The drive shaft of a crawler track needs a support at its outer end, high above the track frame. This part carries the bearing housing there.

Measured from the shaft's axis, aft and up:
- housing: a ring of 80 mm outside diameter on the axis;
- frame pad: M10 threads at (22, -300.6) and (114, -300.6), M8 threads at (-18, -247.6) and (66, -247.6). A flat bar is clamped over the two M10 positions. Under each M8 head lies a washer, 21 mm across and 4 mm thick.

Requirements:
- The bearing pushes with up to 2.5 kN in any direction in the part's plane.
- The welded frame scatters by about 2 mm, and the shaft must not be forced out of line.
- The track's guide horns sweep down to 78 mm from the axis.
- Mud must not pack behind it.
- It is removed to change a track.
- 800 a year.

The part is a bracket loaded in its own plane, so I cut it by laser from 6 mm S355. It widens to a disc of 68 mm radius round the housing, 10 mm clear of the horns. The housing is welded into an 80.3 mm hole.

The shaft decides the position, not the frame. The bolt holes are therefore 4 mm over normal clearance: 15 mm for M10 and 13 mm for M8. The plate is fitted on the shaft's bearing and tightened where it lies. Friction alone then holds it, so slip at peak load has to be tested.

The leg leans forward by some 35 degrees, so what counts is its width square to its edges, some 90 mm. The weakest such section runs through the rearmost hole of the lower row of three. It keeps 61 and 9 mm of steel beside the hole, a section modulus of about 5000 mm³, and its centre lies 185 mm below the shaft. Pushed sideways with 2.5 kN, it bears 463 N m, which gives about 93 MPa; the part of the push that runs along the leg adds 3. Against a yield of 355 MPa there is strength to spare, so twelve hexagonal holes, 20 mm across corners, and a window near the foot save weight and let mud fall through.

The model, in build123d:

```python
"""Upright. x points aft and y up, from a point on the ground 141 mm ahead of the shaft's axis and 404.6 mm below it; SPROCKET is that axis."""

import math
from build123d import *

CLEAR = {3: 3.2, 4: 4.5, 5: 5.5, 6: 6.6, 8: 9, 10: 11, 12: 13.5}
CORD_DEEP = 6  # the steel cords set pitch and length, and lie so far under the face that the wheels run on
CARCASS = 14
TREAD = 14
IDLER_R = 70
AXLE_Z = IDLER_R + CORD_DEEP + CARCASS + TREAD
SPROCKET = (141, 404.6)
BAR_LOW = 74
BAR_HIGH = 144
OUTRIGGER_Y = (-113, 209)
BAR_SCREW_SPAN = 92
UPRIGHT_T = 6
UPRIGHT_R = 68
UPRIGHT_PLAY = 4
UPRIGHT_BOLTS = [(123, 157), (207, 157)]
HOUSING_D = 80


def polar(radius, degrees, about=(0, 0)):
    return about[0] + radius * math.cos(math.radians(degrees)), about[1] + radius * math.sin(math.radians(degrees))


def outline(points):
    Polygon(*points, align=None)


def window(points, radius=0):
    face = Face(Wire.make_polygon([(*p, 0) for p in points]))
    add(face.fillet_2d(radius, face.vertices()) if radius else face, mode=Mode.SUBTRACT)


def holes(diameter, *centres):
    with Locations(*centres):
        Circle(diameter / 2, mode=Mode.SUBTRACT)


BAR_SCREWS = [(y + way * BAR_SCREW_SPAN / 2, AXLE_Z) for y in OUTRIGGER_Y for way in (-1, 1)]

with BuildPart() as upright:
    with BuildSketch():
        outline([(108, BAR_HIGH - 12), (146, BAR_LOW + 4), (275, BAR_LOW + 4), (275, BAR_HIGH - 6), (222, BAR_HIGH - 6), (220, 178), (116, 332), SPROCKET, polar(UPRIGHT_R, 152, SPROCKET), (14, 318), (104, 190)])
        with Locations(SPROCKET):
            Circle(UPRIGHT_R)
        holes(HOUSING_D + 0.3, SPROCKET)
        window([(140, 148), (191, 148), (191, 182), (140, 182)], 4)
        for row, z in enumerate(range(208, 329, 30)):  # lightening holes, two and three to a row
            with Locations((148 - 0.68 * (z - 208), z)):
                with GridLocations(29, 0, 2 + row % 2, 1):
                    RegularPolygon(10, 6, rotation=30, mode=Mode.SUBTRACT)
        holes(CLEAR[10] + UPRIGHT_PLAY, *BAR_SCREWS[2:])  # it is tightened where the drive shaft puts it
        holes(CLEAR[8] + UPRIGHT_PLAY, *UPRIGHT_BOLTS)
    extrude(amount=UPRIGHT_T)

result = upright.part
```
